- Trim round the sides and back of a machine base, covering the joint between sheet housing and deck.
- Datum: on the floor plate's top face, midway between its sides and 184 in front of its rear edge; x right, y rearward, z up, mm.
- Housing: 1.5 sheet, outer faces at x ±252 and y 182, top at z 168; its sides can spring slightly.
- Housing holes, 6.5: each side at (y, z) = (-85, 44), (-60, 124), (20, 157); back at x ±150, z 157. Screws come from inside.
- Deck: edges at x ±225 and y 161, corner radius 18, top at z 174. In front of y -108 it widens to x ±261. A rubber seal fills a seam of 1.3 to 3.7.
- Front cover meets it at y -108; half width there 255.5 at z 0, 268 from z 24 to 139, 276 from z 158 to 167. Seven ribs of radius 4 stand 2 out from its flanks and run on across the rim, 16 apart, the top one at z 132.
- Load: a leaning hand. Spills on the deck must not pass the seam.
- 300 a year.

The seam to the deck and the fit on the housing both depend on how much the part varies. Vacuum-cast polyurethane suits this shape and number, but it scatters by about 0.3%: 1.7 mm over 552 mm, or 0.8 mm a side.

The inside therefore clears the housing's walls by 1.2 mm. It touches them only at pads by the eight screws, where the sheet can spring to meet it: 22 x 20 mm at the four in the ledge, 15 x 8 mm at the four in the cheeks. The step rests on the housing's top edge, which carries a leaning hand. The opening is 2.5 mm larger than the deck on its three sides, the middle of the seal's range. The lower ends stay 1 mm above the floor plate.

The seam turns outward at the front ends of the step, behind the deck's wide front part. Lower down, this part stands 1.2 mm behind the front cover. The same gap at the step would be too narrow for the seal, which needs 1.3 mm, and would leave a slot about 31 mm long on each side, from the seal out to x 261, through which a spill runs into the base. The step therefore stops 2.5 mm behind the deck there too. Over the 288 mm from the back wall this scatters by 0.9 mm, so the seam is 1.6 to 3.4 mm wide, within the seal's range.

The seal now runs only along the sides and back. Its designer is asked to add a leg at each end, 35 mm long on its centre line, from the corner out to x 261. The corners are mitred and glued, and the legs bonded to this part, so that they come off with the housing. Without these legs both slots stay open.

The ledge and the two front cheeks are hollow with 4 mm walls, which keeps thick sections out of the casting. Only the ledge's outer wall grows to 8 mm, where the ledge flares out. Webs 8 mm thick stiffen them and back the screws. Slides in the mould form the side and front openings.

CAD program (build123d, mm):

```python
"""Rim. The white casting round the deck: a step, a ledge that is hollow from below, and a hollow, ribbed cheek down each side.

Here z = 0 lies 28 below the brief's datum. The fascia is the front cover.
"""

from build123d import *

DECK_Z = 202
FLOOR_Z = 22
FLOOR_T = 6
FLOOR_TOP = FLOOR_Z + FLOOR_T
DECK_HALF = 225
DECK_BACK = 161
DECK_CORNER = 18
DECK_SEAM = 2.5
SEAM_Y = -108
DECK_NOSE = (261, -263, 600, 28)
FLANK_X, LEDGE_X = 268, 276
SKIRT_X, SKIRT_Z, NECK_Z, BROW_Z, LEDGE_TOP = 255.5, 52, 167, 186, 195
FASCIA_ROWS = [(FLOOR_TOP, SKIRT_X, -228, 520, 42), (SKIRT_Z, FLANK_X, -240, 530, 38), (NECK_Z, FLANK_X, -264, 600, 28), (BROW_Z, LEDGE_X, -276, 600, 28)]
LEDGE_ROUND = 4
CAST_WALL = 4
CAST_PLAY, RIM_PLAY = 1, 1.2  # room for the castings' scatter of 0.3% and for the coats: in height, and on each side of the rim
RIBS, RIB_TOP, RIB_PITCH, RIB_R, RIB_HIGH = 7, 160, 16, 4, 2
WALL_X = 252
WALL_BACK = 182
WALL_TOP = 196
LEDGE_Z, LEDGE_BACK, LEDGE_CORNER = 176, 202, 10
RIM_BACK, RIM_CORNER, RIM_ROUND = 189, 6, 2
CHEEK_EDGE = [(-65, FLOOR_TOP), (-58, SKIRT_Z), (-12, LEDGE_Z)]
RIM_SIDE_SCREWS = [(-85, 72), (-60, 152), (20, 185)]  # far from the housing's corners, where its sides spring to the casting's width
RIM_BACK_SCREWS = [(-150, 185), (150, 185)]
RIM_PAD = 22  # the rim touches the walls only by a pad at each screw
RIM_WEB, SIDE_WEBS, BACK_WEBS = 8, (RIM_SIDE_SCREWS[-1][0], 110), (-220, -50, 50, 220, *[x for x, _ in RIM_BACK_SCREWS])  # across the hollow of the ledge
LOW, HIGH = (Align.CENTER, Align.CENTER, Align.MIN), (Align.CENTER, Align.CENTER, Align.MAX)
LEFT = (-1, 0, 0)
RIGHT = (1, 0, 0)
FRONT = (0, -1, 0)
PILOT, PILOT_DEEP = {2.9: 2.3, 3.5: 2.8}, 9.5  # holes for tapping screws in resin


def facing(way, points, across=None):
    """Places at the points whose z looks the given way, out of the face that is drilled or screwed."""
    return [Plane(origin=p, x_dir=across, z_dir=way).location for p in points]


def shifted(points, x, y=0):
    return [(px + x, py + y) for px, py in points]


def block(x0, x1, y0, y1, z0, z1, mode=Mode.ADD):
    with Locations(((x0 + x1) / 2, (y0 + y1) / 2, (z0 + z1) / 2)):
        Box(abs(x1 - x0), abs(y1 - y0), abs(z1 - z0), mode=mode)


def drill(places, diameter, depth):
    with Locations(*places):
        Cylinder(diameter / 2, depth, align=HIGH, mode=Mode.SUBTRACT)


def outline(points, plane=Plane.XY):
    with BuildSketch(plane) as sketch:
        Polygon(*points, align=None)
    return sketch.sketch


def rim_screw_places(inset):
    """The screws that hold the rim, looking inward."""
    return [*facing(RIGHT, [(inset - WALL_X, y, z) for y, z in RIM_SIDE_SCREWS]), *facing(LEFT, [(WALL_X - inset, y, z) for y, z in RIM_SIDE_SCREWS]),
            *facing(FRONT, [(x, WALL_BACK - inset, z) for x, z in RIM_BACK_SCREWS])]


def cheek_block(wall=0):
    """Both cheeks and all that lies between them; or, set in by a wall, their hollow, which is open toward the fascia."""
    side = [(half - wall, z) for z, half, *_ in FASCIA_ROWS] + [(LEDGE_X - wall, LEDGE_TOP - CAST_WALL)]
    edge = shifted([*CHEEK_EDGE, (CHEEK_EDGE[-1][0], DECK_Z)], -wall)
    with BuildPart() as cheeks:
        with BuildSketch(Plane.XZ):
            Polygon((0, FLOOR_TOP), *side, (0, side[-1][1]), align=None)
            if not wall:
                with Locations(*[(FLANK_X + RIB_HIGH - RIB_R, RIB_TOP - k * RIB_PITCH) for k in range(RIBS)]):
                    Circle(RIB_R)
            mirror(about=Plane.YZ)
        extrude(amount=-SEAM_Y, dir=FRONT)
        extrude(outline([*edge, (0, DECK_Z), (0, FLOOR_TOP)], Plane.YZ), LEDGE_X, both=True, mode=Mode.SUBTRACT)
    return cheeks.part


def ledge_plan(z, inset):
    with BuildSketch(Plane.XY.offset(z)) as plan:
        RectangleRounded(2 * (LEDGE_X - inset), 2 * (LEDGE_BACK - inset), LEDGE_CORNER - inset)
    return plan.sketch


front, chamfered = SEAM_Y + RIM_PLAY, (LEDGE_X - FLANK_X) * (BROW_Z - LEDGE_Z) / (BROW_Z - NECK_Z)
half, back = WALL_X + RIM_PLAY, WALL_BACK + RIM_PLAY
with BuildPart() as pocket:
    block(-half, half, SEAM_Y, back, 0, WALL_TOP)
    with Locations(*rim_screw_places(0)):
        Box(RIM_PAD, RIM_PAD, RIM_PLAY, align=HIGH, mode=Mode.SUBTRACT)
    block(-LEDGE_X, LEDGE_X, SEAM_Y, back, 0, FLOOR_TOP + CAST_PLAY)
with BuildPart() as hollows:
    extrude(ledge_plan(LEDGE_Z, chamfered + CAST_WALL), LEDGE_TOP - CAST_WALL - LEDGE_Z)
    split(bisect_by=Plane.XZ.offset(-CHEEK_EDGE[-1][0] - CAST_WALL), keep=Keep.BOTTOM)
    block(-half - CAST_WALL, half + CAST_WALL, SEAM_Y, back + CAST_WALL, 0, DECK_Z, Mode.SUBTRACT)
    add(cheek_block(CAST_WALL))
    with Locations(*[(0, y) for y in SIDE_WEBS]):
        Box(2 * LEDGE_X, RIM_WEB, DECK_Z, align=LOW, mode=Mode.SUBTRACT)
    with Locations(*[(x, WALL_BACK) for x in BACK_WEBS]):
        Box(RIM_WEB, WALL_BACK, DECK_Z, align=LOW, mode=Mode.SUBTRACT)
    for y, z in RIM_SIDE_SCREWS[:2]:  # bosses in the cheeks
        block(-LEDGE_X, LEDGE_X, y - RIM_WEB / 2, 0, z - RIM_WEB / 2, z + RIM_WEB / 2, Mode.SUBTRACT)
with BuildPart() as rim:
    loft([ledge_plan(LEDGE_Z, chamfered), ledge_plan(BROW_Z, 0)], ruled=True)
    extrude(ledge_plan(BROW_Z, 0), LEDGE_TOP - BROW_Z)
    fillet(rim.edges().group_by(Axis.Z)[-1], LEDGE_ROUND)
    with BuildSketch(Plane.XY.offset(LEDGE_TOP)):
        RectangleRounded(2 * DECK_NOSE[0], 2 * RIM_BACK, RIM_CORNER)
    extrude(amount=DECK_Z - LEDGE_TOP)
    fillet(rim.edges().group_by(Axis.Z)[-1], RIM_ROUND)
    add(cheek_block())
    split(bisect_by=Plane.XZ.offset(-front), keep=Keep.BOTTOM)
    add(pocket.part, mode=Mode.SUBTRACT)
    add(hollows.part, mode=Mode.SUBTRACT)
    with BuildSketch():
        RectangleRounded(2 * (DECK_HALF + DECK_SEAM), 2 * (DECK_BACK + DECK_SEAM), DECK_CORNER + DECK_SEAM)
    extrude(amount=DECK_Z, mode=Mode.SUBTRACT)
    block(-LEDGE_X, LEDGE_X, SEAM_Y, SEAM_Y + DECK_SEAM, LEDGE_TOP, DECK_Z, Mode.SUBTRACT)  # the seam turns outward behind the deck's wide front part, with room for the seal
    drill(rim_screw_places(0), PILOT[3.5], PILOT_DEEP)

result = rim.part
```
